Driven wheel, without its tyre, for an electric golf trolley that works on wet grass. Distances are from the tyre's mid-plane, outboard positive.

- Tyre: rubber, 271.6 mm bore, 71 mm wide, put on by stretching. At +15 mm it has ten pockets, 14.4 × 3.4 mm and 2.8 mm deep, to stop it from creeping.
- Shaft: 11.95 mm, with the wheel sliding on by hand.
- Drive coupling: 54 mm across, its face at −28.5 mm, held by two M5 bolts at 22 mm radius that also hold a 64 mm outer cap. Its own bore, 12.2 mm at −45.5 mm, is the wheel's second seat on the shaft.
- Between wheel and cap, a latch 18 mm wide, 53.8 mm long and 4 mm thick slides 2.2 mm across the shaft, between +18 and +22.4 mm. At rest it reaches 28 mm from the axis on its button's side. Its 12 mm wide button comes out at one side.
- Loads: 310 N radial, 150 N sideways at the ground, 7.3 N m.
- 6,000 a year.

Hub, spokes, rim and latch guide are one moulding in glass-filled polypropylene, which is light and does not mind water. The mould parts at the web's plane, +15 mm. The ten tyre keys stand exactly there, so they draw both ways without slides.

The rim is 275.6 mm across, so the tyre is stretched by 1.5 %. It is 4 mm thick at the web and thins toward the edges with the draft. The keys, 14 × 3 mm and 2.2 mm high, hold 7.3 / 0.138 = 53 N round the rim between them. The rim has no flanges, so the keys and the grip of the stretched tyre also take the 150 N sideways. If one key took it all, its root would see 150 / (14 × 3) = 3.6 N/mm² in shear, which is little for this plastic.

Five spokes are channels 25 mm deep, open inboard, with a 3 mm web and thin ribs inside. The depth resists the side load without thick sections that would sink, and the outer face stays closed to mud. The hub runs 43.5 mm from the web to the coupling. Its bore is 12.2 mm at the web and opens both ways for the cores. Outside, a 64 mm pad has the latch's pocket moulded in.

The model, in build123d:

```python
"""Rear wheel."""

import math
from build123d import *

SIDES = (1, -1)  # of the shaft, for the two bolts
DRAFT = 1
FINE_DRAFT = 0.6  # on deep walls, cored holes and the latch's pocket
CLEAR = {3: 3.4, 4: 4.5, 5: 5.5, 6: 6.6, 8: 9}  # clearance holes of metric screws


def tan(degrees):
    return math.tan(math.radians(degrees))


RIM_W, RIM_R, RIM_WALL = 70, 137.8, 4  # the tyre is stretched 1.5 % over it
RIM_KEYS = (10, 14, 3, 2.2)
SPOKES, SPOKE_TIP, SPOKE_VALLEY, SPOKE_DEPTH, SPOKE_WALL = 5, 15, 46, 25, 2.8
SPOKE_RIBS = (62, 98)
WEB_Z, WEB_T = 15, 3
HUB_D, HUB_DEPTH, HUB_BORE, HUB_TUBE, HUB_BOLT_R = 54, 43.5, 12.2, 19, 22
LATCH_W = 18
LATCH_T = 4
LATCH_HALF = 28
LATCH_BUTTON = (12, 36)
LATCH_PLAY = 0.2
LATCH_Z = WEB_Z + WEB_T
PAD_D = 64
PAD_H = LATCH_T + 2 * LATCH_PLAY
HIGH = (Align.CENTER, Align.CENTER, Align.MAX)


def half_section(*points):
    """The (radius, z) outline of a round piece."""
    with BuildSketch(Plane.XZ) as section:
        Polygon(*points, align=None)
    return section.sketch


def ring_section(outer, wall, plane=Plane.XY):
    with BuildSketch(plane) as section:
        Circle(outer / 2)
        Circle(outer / 2 - wall, mode=Mode.SUBTRACT)
    return section.sketch


def ring_wall(inner, outer, root, tip, draft=FINE_DRAFT):
    """The section of a moulded ring that stands on z = root and thins toward z = tip."""
    lean = abs(tip - root) * tan(draft)
    return half_section((inner, root), (outer, root), (outer - lean, tip), (inner + lean if inner else 0, tip))


def cored_hole(size, narrow, *mouths):
    """The room of a moulded hole: it has its size at z = narrow, and widens to each mouth."""
    with BuildPart() as hole:
        revolve(half_section((0, min(narrow, *mouths)), *[(size / 2 + abs(z - narrow) * tan(FINE_DRAFT), z) for z in sorted((narrow, *mouths))], (0, max(narrow, *mouths))))
    return hole.part


def rim_keys(radius, keys, z, play=0):
    """The blocks that stand on a rim about the height z; with play, their pockets in the tyre."""
    count, length, width, height = keys
    with BuildPart() as blocks:
        with BuildSketch(Plane.XY.offset(z)):
            with PolarLocations(radius + height, count):
                Rectangle(height + 1.5, length + 2 * play, align=(Align.MAX, Align.CENTER))
        extrude(amount=width / 2 + play, both=True, taper=DRAFT)
    return blocks.part


def spoke_star():
    with BuildSketch() as star:
        corners = []
        for spoke in range(SPOKES):
            turn = 90 + 360 * spoke / SPOKES
            corners += [Vector(RIM_R + 6, side * SPOKE_TIP).rotate(Axis.Z, turn) for side in (-1, 1)] + [Vector(SPOKE_VALLEY, 0).rotate(Axis.Z, turn + 180 / SPOKES)]
        Polygon(*corners, align=None)
        fillet(star.vertices().filter_by(lambda v: math.hypot(v.X, v.Y) < RIM_R / 2), 16)
    return star.sketch


star, hub_end = spoke_star(), WEB_Z - HUB_DEPTH
with BuildPart() as wheel:
    with BuildSketch(Plane.XY.offset(WEB_Z), mode=Mode.PRIVATE) as web:
        add(star)
        Circle(RIM_R - RIM_WALL / 2, mode=Mode.INTERSECT)
    extrude(web.sketch, WEB_T, taper=5)
    extrude(web.sketch, -SPOKE_DEPTH, taper=FINE_DRAFT)
    with BuildSketch(Plane.XY.offset(WEB_Z - SPOKE_DEPTH)):  # the spokes are ribbed channels, open to the inside
        offset(star, -SPOKE_WALL + 0.4)
        Circle(RIM_R - RIM_WALL + 1, mode=Mode.INTERSECT)
        for radius in (HUB_D / 2 - 1.4, *SPOKE_RIBS):
            add(ring_section(2 * radius + 1.6, 1.6), mode=Mode.SUBTRACT)
        with PolarLocations((RIM_R + HUB_D / 2) / 2, SPOKES, 90):
            Rectangle(RIM_R - HUB_D / 2 + 3, 1.6, mode=Mode.SUBTRACT)
    extrude(amount=SPOKE_DEPTH, taper=FINE_DRAFT, mode=Mode.SUBTRACT)
    for edge in (-RIM_W / 2, RIM_W / 2):
        revolve(ring_wall(RIM_R - RIM_WALL, RIM_R, WEB_Z, edge))
    add(rim_keys(RIM_R, RIM_KEYS, WEB_Z))
    revolve(ring_wall(HUB_D / 2 - 3, HUB_D / 2 + 0.4, WEB_Z, hub_end))
    revolve(ring_wall(0, HUB_TUBE / 2, WEB_Z, hub_end))
    with Locations(*[(0, side * HUB_BOLT_R, WEB_Z) for side in SIDES]):
        Cone(4.6, 5.1, HUB_DEPTH, align=HIGH)
    with BuildSketch(Plane.XY.offset(WEB_Z)):
        with PolarLocations(HUB_D / 4 + 3.5, 6, 30):
            Rectangle(HUB_D / 2 - 9.5, 2.4)
    extrude(amount=-HUB_DEPTH + 2, taper=FINE_DRAFT)
    with BuildSketch(Plane.XY.offset(LATCH_Z)):  # a pad that guides the latch and carries the cap
        Circle(PAD_D / 2)
    extrude(amount=PAD_H, taper=DRAFT)
    with BuildSketch(Plane.XY.offset(LATCH_Z)):
        Circle(PAD_D / 2 - 2.2)
        Rectangle(2 * PAD_D, LATCH_W + 2 * LATCH_PLAY + 4.4, mode=Mode.SUBTRACT)
        with GridLocations(0, 2 * HUB_BOLT_R, 1, 2):
            Circle(5, mode=Mode.SUBTRACT)
        Rectangle(2 * LATCH_HALF, LATCH_W + 2 * LATCH_PLAY)
        Rectangle(PAD_D, LATCH_BUTTON[0] + 2 * LATCH_PLAY, align=(Align.MIN, Align.CENTER))
    extrude(amount=PAD_H, taper=-FINE_DRAFT, mode=Mode.SUBTRACT)
    add(cored_hole(HUB_BORE, WEB_Z, hub_end, LATCH_Z + 1), mode=Mode.SUBTRACT)
    with GridLocations(0, 2 * HUB_BOLT_R, 1, 2):
        add(cored_hole(CLEAR[5], WEB_Z, hub_end, RIM_W / 2), mode=Mode.SUBTRACT)

result = wheel.part
```
